This housing stands on the bonnet of a manual vacuum valve, guides the drive nut and carries the spindle's cap. It is in air throughout. We need 600 a year, and the valve must stay under 7 kg.

Heights count from the bonnet's top.

- Bonnet: M4 threads on a 50 mm square. Its own screw heads limit the foot to 66 mm across the valve, and its width to 64 mm along the line.
- Bellows flange: rim Ø48.9 mm, standing 2 mm high, to be clamped.
- Bellows: Ø41 mm, moving inside.
- Nut: Ø41.92 mm, travelling 78 mm. Its lug is 7.9 mm wide, reaches 23.6 mm from the axis and pushes sideways with 450 N.
- Cap: Ø56 mm, seated at 119 mm, spigot Ø41.92 x 1.5 mm. Six M3 screws on Ø48 mm reach 8.7 mm down, the first 30° from the lug.
- Breather plug: M5, 5.5 mm long, opposite the lug at 68.5 mm. The spindle is greased through its hole.

Forced shut, the drive pushes the cap upwards with 8.2 kN. Bakes make the housing hot.

Weight picks the material. The housing has about 141 cm³ of metal, which is 0.38 kg in aluminium and 1.1 kg in steel. I turn and mill it from 6061-T6 and anodise it, with the seats masked.

One Ø42 mm bore guides the nut with 0.08 mm of play and leaves 0.5 mm round the bellows. The keyway is 8 mm wide, reaches 24 mm from the axis and runs the full height, so it can be broached straight through. The barrel is Ø56 mm like the cap. Its wall is 7 mm, and 4 mm behind the keyway. The 8.2 kN pull gives only about 8 MPa there.

The six M3 threads are 10 mm deep, and the keyway falls between two of them. Each screw takes 1.4 kN.

The foot is 63 mm square and 12 mm thick. Its four screws take 2.05 kN each. Below, a Ø49 mm recess is 1.96 mm deep, 0.04 mm less than the bellows flange's rim, so the housing clamps the rim first.

A flat Ø12 mm spot seats the breather plug on the round wall.

The model, in OpenSCAD:

```openscad
// Housing.

$fn = 96;

EDGE = 0.4;
BASE_SEAT = 49;
BASE_SUNK = 3.5;
BASE_H = 5.5;  // its rim centres the housing, which clamps it metal to metal
BASE_NIP = 0.04;
PILOT_H = BASE_H - BASE_SUNK - BASE_NIP;
FOOT = 63;
FOOT_T = 12;
FOOT_R = 3;
FOOT_PITCH = 50;
FOOT_SCREWS = [for (i = [-1, 1], j = [-1, 1]) [i * FOOT_PITCH / 2, j * FOOT_PITCH / 2]];
HOUSING_D = 56;
HOUSING_H = 119;
HOUSING_BORE = 42;
CAP_PCD = 48;
CAP_TAP = 10;
CAP_SCREWS = [for (a = [30:60:330]) [CAP_PCD / 2 * cos(a), CAP_PCD / 2 * sin(a)]];
GUIDE_W = 8;  // keyway in the bore
GUIDE_TO = 24;
PLUG_AT = 68.5;
PLUG_SPOT = [12, 0.7];

eps = 0.01;

module foot_outline() {
    offset(r = FOOT_R)
        square(FOOT - 2 * FOOT_R, center = true);
}

module barrel() {
    r = HOUSING_D / 2;
    rotate_extrude()
        polygon([
            [0, 0],
            [r, 0],
            [r, HOUSING_H - EDGE],
            [r - EDGE, HOUSING_H],
            [0, HOUSING_H]
        ]);
}

// The bore with the base's seat below, and its chamfered rims.
module bore() {
    r = HOUSING_BORE / 2;
    rotate_extrude()
        polygon([
            [0, -eps],
            [BASE_SEAT / 2, -eps],
            [BASE_SEAT / 2, PILOT_H],
            [r + EDGE, PILOT_H],
            [r, PILOT_H + EDGE],
            [r, HOUSING_H - EDGE],
            [r + EDGE + eps, HOUSING_H + eps],
            [0, HOUSING_H + eps]
        ]);
}

module plug_hole() {
    translate([-HOUSING_D / 2, 0, PLUG_AT])
        rotate([0, 90, 0]) {
            translate([0, 0, -1])
                cylinder(d = 5, h = HOUSING_D / 2 + 1);
            translate([0, 0, -1])
                cylinder(d = PLUG_SPOT[0], h = PLUG_SPOT[1] + 1);
        }
}

difference() {
    union() {
        linear_extrude(FOOT_T)
            foot_outline();
        barrel();
    }
    bore();
    for (s = FOOT_SCREWS)
        translate([s[0], s[1], -eps])
            cylinder(d = 4.5, h = FOOT_T + 2 * eps);
    for (s = CAP_SCREWS)
        translate([s[0], s[1], HOUSING_H - CAP_TAP])
            cylinder(d = 3, h = CAP_TAP + eps);
    translate([0, -GUIDE_W / 2, -eps])
        cube([GUIDE_TO, GUIDE_W, HOUSING_H + 2 * eps]);
    plug_hole();
}
```
